The panel is the glossy centre of a window robot's top and fills a recess in the shell, flush with the skin round it. The recess is 103.5 x 157.7 mm with 15.25 mm corners and 1.8 mm deep. From its middle, with y along the length, a 3.6 mm pin stands at (0, 0), and four 4.6 mm posts of the handle's end caps come down to the recess floor at (±8.7, 54.8) and (±8.7, -61.6). A 5.2 mm spring moves at (0, 67.3). The caps, 30.6 mm wide, sit on the panel from y = 50.8 to 78.4 and from -57.6 to -78.4, and a strap covers the middle between them. Double-sided tape holds the panel to the recess floor. It sees hands, damp and sun; 50,000 are needed a year.

This is mainly a visible surface, so I mould it in ABS against a polished cavity. Plain ABS loses its gloss in the sun, so the grade must be black and UV-stabilised. It measures 103 x 157.2 mm with 15 mm corners, which leaves about 0.25 mm all round. It is 1.7 mm thick and lies on 0.1 mm tape, so the two fill the 1.8 mm recess and the top is flush. A panel as thick as the recess is deep would stand 0.1 mm proud on that tape. A 0.3 mm chamfer breaks the upper edge, so a small difference in height doesn't show as a sharp step.

The middle hole is 3.8 mm for the 3.6 mm pin, with a lead-in underneath. That one close fit centres the panel. The four holes for the posts are 5.1 mm, loose enough not to fight the pin. A 10 mm hole clears the spring by 2.4 mm all round. The gate goes on the top face at y = -70.4, where an end cap hides its mark.

CAD program (build123d, mm):

```python
"""Centre panel. x and y start at the recess's middle; z is the height above the window's glass, with the recess floor at 60.9."""

from math import radians, tan
from build123d import *

DRAFT = 1
CROWN_Z = 62.7
PANEL_W = 103
PANEL_L = 157.2
PANEL_R = 15
PANEL_T = 1.7  # the tape under it takes the other 0.1 of the recess's depth
PANEL_Z = CROWN_Z - PANEL_T
PANEL_PIN = 3.6
WRAP_L = 108.4
WRAP_Y = -3.4  # the strap's middle; the end cap toward +y is the longer one
CAP_SCREW = (8.7, WRAP_L / 2 + 4)
CAP_BOSS = 4.6
BUTTON_Y = 67.3
BUTTON_HOLE = 10


def corners(x, y):
    return [(x, y), (-x, y), (-x, -y), (x, -y)]


def lean(height, draft=DRAFT):
    return abs(height) * tan(radians(draft))


GRIP_SCREWS = [(x, WRAP_Y + y) for x, y in corners(*CAP_SCREW)]


def drafted(sketch, height, draft=DRAFT, mode=Mode.ADD):
    """Extrudes a level sketch up or down; its sides lean in by the draft, or out if that is negative."""
    solids = []
    for face in sketch.faces():
        prism = Solid.extrude(face, (0, 0, height))
        sides = [f for f in prism.faces() if abs(f.normal_at().Z) < 0.5]
        solids.append(prism.draft(sides, Plane((0, 0, face.center().Z), z_dir=(0, 0, height)), draft) if draft else prism)
    add(solids, mode=mode)


def blocks(places, width, length, root, tip, radius=0, draft=DRAFT, mode=Mode.ADD):
    """Drafted pads, ribs or pockets that have the given size at their root."""
    with BuildSketch(Plane.XY.offset(root)) as plan:
        with Locations(*places):
            RectangleRounded(width, length, radius) if radius else Rectangle(width, length)
    drafted(plan.sketch, tip - root, draft, mode)


def turned(profile, places=((0, 0),), mode=Mode.ADD):
    """Revolves a profile of (radius, height) about the upright through each place."""
    with BuildPart(mode=Mode.PRIVATE) as feature:
        with BuildSketch(Plane.XZ):
            Polygon(*profile, align=None)
        revolve(axis=Axis.Z)
    with Locations(*places):
        add(feature.part, mode=mode)


def holes(places, diameter, mouth, floor, draft=0, lead=0):
    """Cored holes that have the diameter at their floor, with a lead-in at the mouth."""
    wide, step = diameter / 2 + lean(floor - mouth, draft), lead if floor > mouth else -lead
    entry = [(wide + lead, mouth), (wide, mouth + step)] if lead else [(wide, mouth)]
    turned([(0, mouth), *entry, (diameter / 2, floor), (0, floor)], places, Mode.SUBTRACT)


with BuildPart() as panel:
    blocks([(0, 0)], PANEL_W, PANEL_L, PANEL_Z, CROWN_Z, PANEL_R)
    chamfer(panel.edges().group_by(Axis.Z)[-1], 0.3)
    holes(GRIP_SCREWS, CAP_BOSS + 0.5, CROWN_Z, PANEL_Z)
    holes([(0, BUTTON_Y)], BUTTON_HOLE, CROWN_Z, PANEL_Z)
    holes([(0, 0)], PANEL_PIN + 0.2, PANEL_Z, CROWN_Z, lead=0.3)

result = panel.part
```
